Two half-cases close round a drone's battery; this is one of them, and 1,200 are needed a year. Taking the pack's centre as origin, x to the tail, y up and the joint at z = 0, the twelve lithium pouch cells fill x = −70 to 67, y = ±37 and z = ±25.4, a protection module stands at x = −77 to −72, and its plug, 24 × 10 mm, leaves through the front. The pack slides in along x between a floor and a ceiling 87 mm apart, whose guides at z = 0 are 9.6 mm wide below and 4.6 mm above; a wall stands 27.5 mm to one side, and the bay runs from x = −82 to a latch at 80.5. It must not go in upside down, weighs 1.35 kg complete, and presses on the lower guide with 40 N in a 3 g landing. Two packs, each of 45.6 V and 5.9 Ah, must fly the drone for half an hour at 1,050 W, and give 64 A between them at the peak.

The case guards lithium cells, so I choose PC-ABS in a V0 grade, moulded with 1.6 mm walls. The half is 160 mm long, 82 mm high and 27 mm deep. That leaves 25.4 mm inside, exactly half the cells' thickness, and 0.5 mm to the neighbouring wall. So cells that fill it would have no room to swell, and pouch cells do: 8% over their life, a usual allowance, would add 4 mm to a 50.8 mm stack, which can burst the joint or jam the pack against that wall. I therefore ask the cells' designer for a stack of 46.8 mm, twelve cells of 3.9 mm. Glued to this half's side wall, it can swell to 50.5 mm toward the other half, and the case keeps its size. At the present cells' density the thinner stack costs about 8% of the charge: two packs would hold 496 Wh, not 538, and half an hour at 1,050 W takes 525. So the thinner cells must be a denser grade that still holds 5.9 Ah, about 570 Wh per litre. High-energy pouch cells reach that, but a sample must show that they also give 32 A at the peak.

The joint's rim doubles as the runner. It stands 86.6 mm high in the 87 mm bay. Above, each half's rim is 2 mm thick, so the closed pair is 4 mm and fits the 4.6 mm guide. Below it thickens to 4.5 mm, and the 9 mm pair cannot enter the upper guide: the pack goes in one way up only. Left solid, though, this lower rim and the wall behind it would make a bar 3.9 × 4.5 mm, over twice the wall, which would sink and warp in moulding. So a groove 1.1 mm wide and 3 mm deep runs along its joint face, from y = −41 to −42.1, and leaves 1.2 to 1.6 mm round it. It is broken only round the peg holes, which go just as deep, so that no solid lump is left there.

A 1.2 mm peg near each end of the rim, and matching holes on the opposite edge, line the halves up for cementing. The tail slopes off by 12 mm over the last 6 mm of depth, just clear of the cells. A recessed band with nine raised bars marks the front. It is 0.4 mm deep and leaves 1.2 mm of wall, so the grade must be rated V0 at 1.2 mm.

CAD program (CadQuery, mm):

```python
"""Battery shell."""

import cadquery as cq

PACK_L, PACK_W, PACK_H, PACK_WALL, PACK_BEVEL, PACK_BAND = 160, 54, 82, 1.6, 12, 18
RUNNER_H = 86.6
RUNNER_W = 4
KEEL_W = 9  # the lower runner is too wide for the upper rails, so a pack goes in only one way up
BAND_RIBS, BAND_STEP = [7 * k for k in range(-4, 5)], 0.4
PACK_PEGS, PACK_PEG_D = [(x, 42) for x in (-65, 65)], 1.2  # locate the halves for cementing
GROOVE_Y, GROOVE_H = (-42.1, -41), 3  # cores the lower runner from the joint face, so that it doesn't sink in moulding
GROOVE_X = [(-73.8, -67), (-63, 63), (67, 73.8)]  # broken round the peg holes
BLADE_PLUG = (24, 10)


def outline(x0, x1, half_width, z, inset):
    """A rectangle with corners of radius 4 at height z, drawn in by inset."""
    x0, x1, y = x0 + inset, x1 - inset, half_width - inset
    wire = cq.Wire.makePolygon(
        [cq.Vector(x0, y, z), cq.Vector(x1, y, z), cq.Vector(x1, -y, z), cq.Vector(x0, -y, z)], close=True
    )
    return wire.fillet2D(4 - inset, wire.Vertices())


def slab(xs, ys, zs, draft=0):
    """A rib, pad or window between pairs of limits, narrowing from the first z to the second."""
    (x0, x1), (y0, y1), (z0, z1) = xs, ys, zs
    foot = cq.Workplane("XY", origin=((x0 + x1) / 2, (y0 + y1) / 2, z0)).rect(x1 - x0, y1 - y0)
    return foot.extrude(z1 - z0, taper=draft) if draft else foot.extrude(z1 - z0)


def pack_skin(wall):
    half_l, half_h, top = PACK_L / 2, PACK_H / 2, PACK_W / 2
    sections = [
        outline(-half_l, half_l, half_h, 0, wall),
        outline(-half_l, half_l, half_h, top - 6 - wall * 0.6, wall + 0.4),
        outline(2 - half_l, half_l - PACK_BEVEL, half_h - 3, top - wall, wall * 0.6),
    ]
    return cq.Workplane(obj=cq.Solid.makeLoft(sections, True))


front, face = -PACK_L / 2, PACK_W / 2
runner_x = (5 - PACK_L / 2, PACK_L / 2 - 5)
peg_holes = [(x, -y) for x, y in PACK_PEGS]

# skin and runners, hollowed
shell = (
    pack_skin(0)
    .union(slab(runner_x, (-RUNNER_H / 2, RUNNER_H / 2), (0, RUNNER_W / 2)))
    .union(slab(runner_x, (-RUNNER_H / 2, 0), (RUNNER_W / 2, KEEL_W / 2), 1))
    .cut(pack_skin(PACK_WALL))
)

# opening for the blade plug
plug_y = BLADE_PLUG[0] / 2 + 0.2
shell = shell.cut(slab((front - 2, front + 4), (-plug_y, plug_y), (0, BLADE_PLUG[1] / 2 + 0.1), 1))

# ribbed band
shell = shell.cut(slab((front, front + PACK_BAND), (-PACK_H, PACK_H), (face - BAND_STEP, PACK_W)))
shell = shell.union(
    cq.Workplane("XY", origin=(0, 0, face - BAND_STEP))
    .pushPoints([(front + PACK_BAND / 2 + 1, y) for y in BAND_RIBS])
    .rect(6, 3)
    .extrude(BAND_STEP)
)

# pegs and grooves in the joint face
shell = shell.union(cq.Workplane("XY").pushPoints(PACK_PEGS).circle(PACK_PEG_D / 2).extrude(-1, taper=3))
for xs in GROOVE_X:
    shell = shell.cut(slab(xs, GROOVE_Y, (0, GROOVE_H), 1))
shell = shell.cut(cq.Workplane("XY").pushPoints(peg_holes).circle((PACK_PEG_D + 0.1) / 2).extrude(1.1))
shell = shell.cut(
    cq.Workplane("XY", origin=(0, 0, 1)).pushPoints(peg_holes).circle(PACK_PEG_D / 2).extrude(GROOVE_H - 1, taper=1)
)  # the peg holes go on as deep as the groove

result = shell
```
